Four wires run through the middle of each large robot joint, and a shaft spins round them at 3,025 rpm. Design the tube that keeps them apart. It turns with the joint's output and carries the ring of the output's angle sensor.

From the output's coupling face as zero: a disc of 15 mm bore holds the tube between 0.2 and 2.7, and nothing may stand out past zero. The shaft, bored 17, runs from 3.2 to 130.8. At its far end a bearing, 15 × 21 × 4, supports the tube from 126.8; it needs 0.5 of end float each way. The sensor ring, bore 15, sits from 131.3 to 136.2, and a circuit board starts at 137.5. A rubber grommet plugs the front mouth and needs a 12.5 bore.

4,500 a year.

There are 4.5 mm between the grommet's bore and the spinning shaft's, for two walls and two gaps. Drawn 304 tube of 15.875 mm outside and 12.5 inside fits: its wall is 1.7 mm, and it clears the shaft by 0.56 all round. Stainless steel needs no coating, inside or out.

Only the ends are turned, to 14.98 mm, which leaves 1.24 mm of wall. The front step, at 2.7 mm, sets the tube against its disc. The rear step, at 126.3, stops 0.5 short of the bearing, so the tube never pushes on it endways. The same diameter runs on to 136.2 and takes the sensor ring, which can slide there while its gap is being set. That end stays 1.3 mm under the board. Small chamfers lead the rings on.

The part in FreeCAD (millimetres):

```python
"""Large wire tube. The coupling face, the brief's zero, lies at z = -79.5 here; z = 0 is where the joint's two axes cross."""

import math
import FreeCAD as App
import Part
from FreeCAD import Vector

FLOAT = 0.5  # each way, for the inner ring of the wire tube's bearing
RELIEF = 0.2  # of an output flange's middle and of the tube flange in it, so that the coupling bears round its screws alone

face = -79.5
tube_d, tube_end, tube_bore, tube_t = 15.875, 15, 12.5, 2.5
tube_bearing = (15, 21, 4)
deck = 30
rear_t = 8
posts_lower = 20
encoder_output_gap, encoder_t, encoder_hub = 1.3, 1.7, 3.2  # gap: under the board

# the stack along a module's axis, from the output face to the cap
tube_face = face + RELIEF
tube_seat = tube_face + tube_t
top = deck + rear_t
board_at = top + posts_lower
track = board_at - encoder_output_gap
output_hub = track - encoder_t - encoder_hub
tail = output_hub - FLOAT
tube_shoulder = tail - tube_bearing[2] - FLOAT


def chamfered(points):
    """A closed outline of (r, z) corners; a third number chamfers its corner."""
    out = []
    for k, (r, z, *size) in enumerate(points):
        for other in (points[k - 1], points[(k + 1) % len(points)]) if size else ():
            share = size[0] / math.hypot(other[0] - r, other[1] - z)
            out.append((r + (other[0] - r) * share, z + (other[1] - z) * share))
        if not size:
            out.append((r, z))
    return out


def half_section(points):
    corners = [Vector(r, 0, z) for r, z in chamfered(points)]
    return Part.Face(Part.makePolygon(corners + corners[:1]))


def wire_tube_profile():
    end, bore, r = tube_end / 2 - 0.01, tube_bore / 2, tube_d / 2
    return [(bore, face), (end, face, 0.3), (end, tube_seat), (r, tube_seat), (r, tube_shoulder, 0.2), (end, tube_shoulder), (end, track, 0.3), (bore, track)]


tube = half_section(wire_tube_profile()).revolve(Vector(0, 0, 0), Vector(0, 0, 1), 360)

result = tube
Part.show(result)
```
